Rain falls into the silencer chamber of an outdoor generator set and collects in a steel pan, which has one drain hole of 16; the water must get from there to the ground without entering the fuel-spill tray below. The pan is bolted on after the tray is welded, and its underside lies 181 above the top of the tray's 2 thick steel floor, which is itself 85 above the ground at its underside. The hole's axis is 22.5 behind the tray's front wall, a plastic fuel tank begins 37.5 behind that wall, and spilt fuel may stand 75 deep in the tray; we build 1,200 sets a year.

Water has to cross a tray that must itself stay tight, so the drain is a standpipe: a straight piece of S235 tube, 25 x 2, sawn to 188 and welded into the floor, then powder-coated with the base.

Its top reaches the pan's underside, 181 above the floor. Fuel standing 75 deep therefore can't run out through it. The pan only rests over the pipe and can be unbolted.

The bore is 25 - 2 x 2 = 21, so it reaches 2.5 beyond the 16 hole all round and catches water that clings to the hole's edge. Outside, 25 leaves 10 to the front wall and 2.5 to the tank; a 32 tube on the same axis would run into the tank.

The lower end stands 5 below the floor, so that drops fall off the pipe instead of creeping along the floor's underside. The wall is as thick as the floor, which suits the weld between them.

CAD program (FreeCAD, mm):

```python
"""Rain pipe."""

import FreeCAD as App
import Part
from FreeCAD import Vector

BASE_Z = 85
BASE_TOP = 268
RAIN_PIPE_D = 25
RAIN_PIPE_Z = (BASE_Z - 5, BASE_TOP)
PIPE_WALL = 2

length = RAIN_PIPE_Z[1] - RAIN_PIPE_Z[0]
base = Vector(0, 0, RAIN_PIPE_Z[0])

outer = Part.makeCylinder(RAIN_PIPE_D / 2, length, base)
bore = Part.makeCylinder(RAIN_PIPE_D / 2 - PIPE_WALL, length, base)
tube = outer.cut(bore)

result = tube
Part.show(result)
```
